The power transistors on a robot joint's drive board must lose their heat to an aluminium plate below the board. This part bridges the gap.

- The plate is 3 mm thick, and the board's underside lies 10 mm above it.
- Two M3 × 8 screws come up through the plate, 20 mm apart.
- A self-adhesive insulating pad, 32 × 10 mm and 1.8 mm thick, goes between this part and the board. It needs to be squeezed by about a sixth to make good contact.
- The board must not be bent or shorted.
- Needed: 12,000 a year.

The pad conducts far worse than metal, so metal should fill as much of the 10 mm as it can. Squeezed by a sixth, the pad is 1.5 mm thick, which leaves 8.5 mm for the block. Its plan is the pad's, 32 × 10 mm.

Aluminium 6063 conducts at about 200 W/mK, so the block itself costs 0.0085 / (200 × 0.00032) = 0.13 K per watt. A better metal would gain nothing that counts beside the pad.

That shape is a plain length of flat bar, 10 × 8.5 mm. This isn't a stock size, so the bar is extruded to order, or milled down from 10 × 10 mm. Stock bar of 8 mm won't do: it leaves 2 mm, and the 1.8 mm pad wouldn't reach the board. The bar is sawn off and gets two M3 threads right through, 20 mm apart. The screws enter 5 mm, so their tips stay 3.5 mm below the pad and can't reach the board.

The model, in build123d:

```python
"""Heat block. Leads the inverter's heat to the mounting plate, and so through the posts into the housing."""

from types import SimpleNamespace as Sizes
from build123d import *

HEAT_BLOCK = Sizes(long=32, wide=10, high=8.5, screws=10, pad=1.8)  # under the inverter's transistors
UP = (Align.CENTER, Align.CENTER, Align.MIN)


def upward(r, angles, z):
    return [Rot(0, 0, a) * Pos(r, 0, z) for a in angles]


def downward(r, angles, z):
    return [place * Rot(180, 0, 0) for place in upward(r, angles, z)]


HEAT_SCREWS = downward(HEAT_BLOCK.screws, (90, 270), 0)

with BuildPart() as block:
    Box(HEAT_BLOCK.wide, HEAT_BLOCK.long, HEAT_BLOCK.high, align=UP)
    with Locations(*HEAT_SCREWS):
        Hole(3 / 2)

result = block.part
```
